- Carries a servo's torque from its last pinion to the arm: 0.39 N m peak, 0.13 held, 60 degrees each way.
- Depths are from the case's shaft face.
- Arm: 25-tooth socket for a 3.4 mm spline 2.2 mm proud; M2 centre screw; side pull 49 N.
- Front bush: bore 3.5 mm, depth 0.9 to 3.9.
- Pinion, axis 4 mm away: 10 teeth, module 0.25, 25 degrees, shift +0.25, depth 5.43 to 8.60; it turns 2.2 times as fast. Behind it on that axis, a 5.30 mm wheel to 10.20.
- Ball bearing: 2 x 6 x 2.3 mm from 10.33, not to be pressed on.
- Magnet holder from 12.73: socket 1.9 mm across, flat 0.56 mm from the axis, 1.05 mm deep.
- Case wedge for a stop at 65 degrees: 40 degrees each side of the line to the pinion, depth 3.9 to 5.3. Room around the gear: 6.2 mm across.
- 2,000 a year.

Gear, stop and spline must keep their angles to each other, so they are moulded as one piece in 16MnCr5. The M2 thread is tapped, the piece is case-hardened behind it, the journals are ground and the spline is plated.

The ratio asks for 22 teeth. They are 5.88 mm over the tips and 2.9 mm wide, for 156 N at the tooth.

The stop is a 150-degree dog on the gear's front, 2.9 mm in radius. It meets the wedge at about 2.55 mm, with 153 N.

The front journal is 3.49 mm and the rear 1.99 mm, so both slide in. Between gear and rear journal the shaft thins to 2.5 mm and clears the neighbouring wheel by 0.1 mm; no working torque passes there. At the spline's root, 3.05 mm around the M2 thread, the peak torque gives about 86 MPa of shear.

The tail has a flat 0.6 mm from the axis, which the holder's socket grips by 0.04 mm.

The model, in CadQuery:

```python
"""Output shaft."""

import math
import cadquery as cq

EDGE = 0.1  # chamfer of outer edges, tooth ends and small bores
STUB = 0.9  # modules: the pinions' short tips keep a land that the mould fills
CENTRES = (3.2, 3.35, 3.7, 4)  # motor to pin 1, pin 1 to 2, pin 2 to 3, pin 3 to the output


class Gear:
    def __init__(self, module, teeth, shift, pressure, backlash, addendum=STUB, foot=0.85):
        self.module = module
        self.teeth = teeth
        self.shift = shift
        self.pressure = pressure
        self.backlash = backlash
        self.addendum = addendum
        self.foot = foot  # how deep the flank runs, in modules


def involute(angle):
    return math.tan(angle) - angle


def mate(pinion, teeth, centres):
    """The wheel for a pinion, shifted to suit the distance between their axes."""
    alpha, both = math.radians(pinion.pressure), pinion.teeth + teeth
    working = math.acos(pinion.module * both / 2 * math.cos(alpha) / centres)
    shift = (involute(working) - involute(alpha)) * both / (2 * math.tan(alpha)) - pinion.shift
    return Gear(pinion.module, teeth, shift, pinion.pressure, pinion.backlash, addendum=1, foot=0.65)


FREE_MESH, GRADED_MESH, CLOSE_MESH = 0.03, 0.015, 0.006
PINION = {"A": Gear(0.15, 11, 0.35, 20, FREE_MESH), "B": Gear(0.15, 13, 0.35, 20, FREE_MESH), "C": Gear(0.18, 10, 0.3, 25, GRADED_MESH),
          "D": Gear(0.25, 10, 0.2, 25, CLOSE_MESH), "E": Gear(0.25, 10, 0.25, 25, CLOSE_MESH)}
OUTPUT_GEAR = mate(PINION["E"], 22, CENTRES[3])
FACE = {"A": 0.5, "B": 0.5, "C": 0.7, "D": 1.2, "E": 1.6}
OUTPUT_FACE = 2.9
PIN_TIP = 0.15
END_PLAY = 0.03
SHIM_T = 0.1
SHIM_GAP = END_PLAY + SHIM_T  # thicker or thinner shims set each stack's end play
WHEEL_GAP = 0.3  # wheels that overlap stay 0.18 apart when their stacks float
SHAFT_PLAY = 0.1  # the output's end play, so that the case screws never preload its bearings
ROOF_AT = 1.2
WHEEL_AT = {"A": ROOF_AT + SHIM_GAP}
for before, after in ("AB", "BC", "CD"):
    WHEEL_AT[after] = WHEEL_AT[before] + FACE[before] + WHEEL_GAP
DECK_AT = WHEEL_AT["D"] + FACE["D"] + WHEEL_GAP
RECESS_AT = DECK_AT - SHIM_GAP
OUTPUT_GEAR_AT = RECESS_AT + 2 * SHAFT_PLAY
WHEEL_AT["E"] = OUTPUT_GEAR_AT + OUTPUT_FACE + 2 * SHAFT_PLAY
FLOOR_AT = WHEEL_AT["E"] + FACE["E"] + SHIM_GAP
SPLINE = Gear(0.13, 25, 0, 45, 0.01, 1)  # 25-tooth servo spline, a 90 degree serration
SPLINE_D = 3.4
SPLINE_ROOT = 3.05
SPLINE_OUT = 2.2
SPLINE_END_AT = 0.3
SPLINE_CHAMFER = 0.2
ARM_THREAD = 2  # M2, for the arm's screw
ARM_PITCH = 0.4
ARM_TAP_DEPTH = 3.6
ARM_DRILL_DEPTH = 4.4
ARM_SINK = 2.4
FRONT_BUSH = {"bore": 3.5, "outside": 4.2, "length": 3}  # no stock ball bearing both passes the spline and fits the case; the bore is burnished to size once pressed in
FRONT_BUSH_AT = 0.9
JOURNAL_D = FRONT_BUSH["bore"] - 0.01
REAR_BEARING = {"bore": 2, "outside": 6, "width": 2.3, "ring": 0.5}  # 692, static rating 99 N: a light press in the case, a slip fit on the shaft
REAR_JOURNAL_D = REAR_BEARING["bore"] - 0.01  # slides into the smallest bore of ISO 492, class normal, so the balls are never pressed on
REAR_BEARING_AT = FLOOR_AT
RING_GAP = 0.15
STOP_AT = FRONT_BUSH_AT + FRONT_BUSH["length"]
COLLAR_AT = STOP_AT + SHAFT_PLAY
COLLAR_D = 4.1
NECK_D = 2.5  # passes wheel E
STOP_ANGLE = 65  # each way, to the stop
DOG_R = 2.9  # the stop is a dog on the output gear, where a pin that fits would bend at stall; it lies at the front bush, which takes its force
STOP_HALF = 40  # of the wedge in the top case that the dog meets
DOG_HALF = 180 - STOP_HALF - STOP_ANGLE
TAIL_D = 1.9
TAIL_FLAT = 0.6  # from the axis, on the dog's side
TAIL_L = 0.95
CARRIER_AT = REAR_BEARING_AT + REAR_BEARING["width"] + SHAFT_PLAY


def behind(depth):
    return cq.Workplane("XY", origin=(0, 0, -depth))


def polar(radius, angle):
    return radius * math.cos(math.radians(angle)), radius * math.sin(math.radians(angle))


def tip_d(gear):
    return gear.module * (gear.teeth + 2 * gear.addendum + 2 * gear.shift)


def foot_d(gear):
    """Where the flanks end and the root's fillet begins."""
    return gear.module * (gear.teeth - 2 * gear.foot + 2 * gear.shift)


def flank(gear, foot, tip):
    """Five points (radius, degrees from the tooth's middle) of an involute flank."""
    alpha = math.radians(gear.pressure)
    pitch_r = gear.module * gear.teeth / 2
    base_r = pitch_r * math.cos(alpha)
    half = (gear.module * (math.pi / 2 + 2 * gear.shift * math.tan(alpha)) - gear.backlash / 2) / (2 * pitch_r) + involute(alpha)
    start = max(base_r, foot)
    radii = [start + (tip / 2 - start) * (k / 4) ** 1.5 for k in range(5)]
    return [(r, math.degrees(half - involute(math.acos(min(base_r / r, 1))))) for r in radii]


def toothed(gear, root=None, tip=None):
    """A gear's section with full round roots, or a spline's between the given diameters, with a tooth on +x."""
    tip = tip or tip_d(gear)
    side, step = flank(gear, (root or foot_d(gear)) / 2, tip), 360 / gear.teeth
    foot, crest = side[0][0], side[-1][1]
    section = cq.Workplane("XY").moveTo(*polar(tip / 2, -crest))
    for k in range(gear.teeth):
        middle = k * step
        falling = [polar(r, middle + a) for r, a in reversed(side)]
        rising = [polar(r, middle + step - a) for r, a in side]
        section = section.threePointArc(polar(tip / 2, middle), falling[0]).spline(falling[1:], includeCurrent=True)
        if root:
            section = section.threePointArc(polar(foot, middle + step / 2), rising[0])
        else:
            section = section.tangentArcPoint(rising[0], relative=False)
        section = section.spline(rising[1:], includeCurrent=True)
    return section.close()


def teeth(gear, length, root=None, tip=None, lead_in=EDGE):
    """A toothed length from z = 0 down, chamfered at its lower end."""
    r = (tip or tip_d(gear)) / 2
    bevel = (
        cq.Workplane("XZ")
        .polyline([(r - 2 * lead_in, -length - lead_in), (r + lead_in, -length - lead_in), (r + lead_in, 2 * lead_in - length)])
        .close()
        .revolve(360, (0, 0, 0), (0, 1, 0))
    )
    return toothed(gear, root, tip).extrude(-length).cut(bevel)


def tail_outline():
    half = math.sqrt((TAIL_D / 2) ** 2 - TAIL_FLAT ** 2)
    return behind(CARRIER_AT).moveTo(TAIL_FLAT, -half).threePointArc((-TAIL_D / 2, 0), (TAIL_FLAT, half)).close()


def output_blank():
    """The output without its holes. z = 0 is the shaft face of the case."""
    steps = [(JOURNAL_D, SPLINE_END_AT, COLLAR_AT),
             (COLLAR_D, COLLAR_AT, OUTPUT_GEAR_AT),
             (NECK_D, OUTPUT_GEAR_AT + OUTPUT_FACE, REAR_BEARING_AT),
             (REAR_JOURNAL_D, REAR_BEARING_AT, CARRIER_AT)]
    shaft = teeth(OUTPUT_GEAR, OUTPUT_FACE).translate((0, 0, -OUTPUT_GEAR_AT))
    for d, start, end in steps:
        shaft = shaft.union(behind(start).circle(d / 2).extrude(start - end))
    tail = tail_outline().extrude(-TAIL_L).faces("<Z").edges().chamfer(PIN_TIP)
    dog = (
        behind(OUTPUT_GEAR_AT)
        .lineTo(*polar(DOG_R, -DOG_HALF))
        .threePointArc((DOG_R, 0), polar(DOG_R, DOG_HALF))
        .close()
        .extrude(OUTPUT_GEAR_AT - COLLAR_AT - RING_GAP)
    )
    spline = (
        teeth(SPLINE, SPLINE_END_AT + SPLINE_OUT, SPLINE_ROOT, SPLINE_D, SPLINE_CHAMFER)
        .rotate((0, 0, 0), (1, 0, 0), 180)
        .translate((0, 0, -SPLINE_END_AT))
    )
    return shaft.union(tail).union(dog).union(spline)


result = (
    output_blank()
    .faces(">Z").workplane(origin=(0, 0, SPLINE_OUT))
    .cskHole(ARM_THREAD, ARM_SINK, 90, ARM_TAP_DEPTH)
    .faces(">Z").workplane(origin=(0, 0, SPLINE_OUT))
    .hole(ARM_THREAD - ARM_PITCH, ARM_DRILL_DEPTH)
)
```
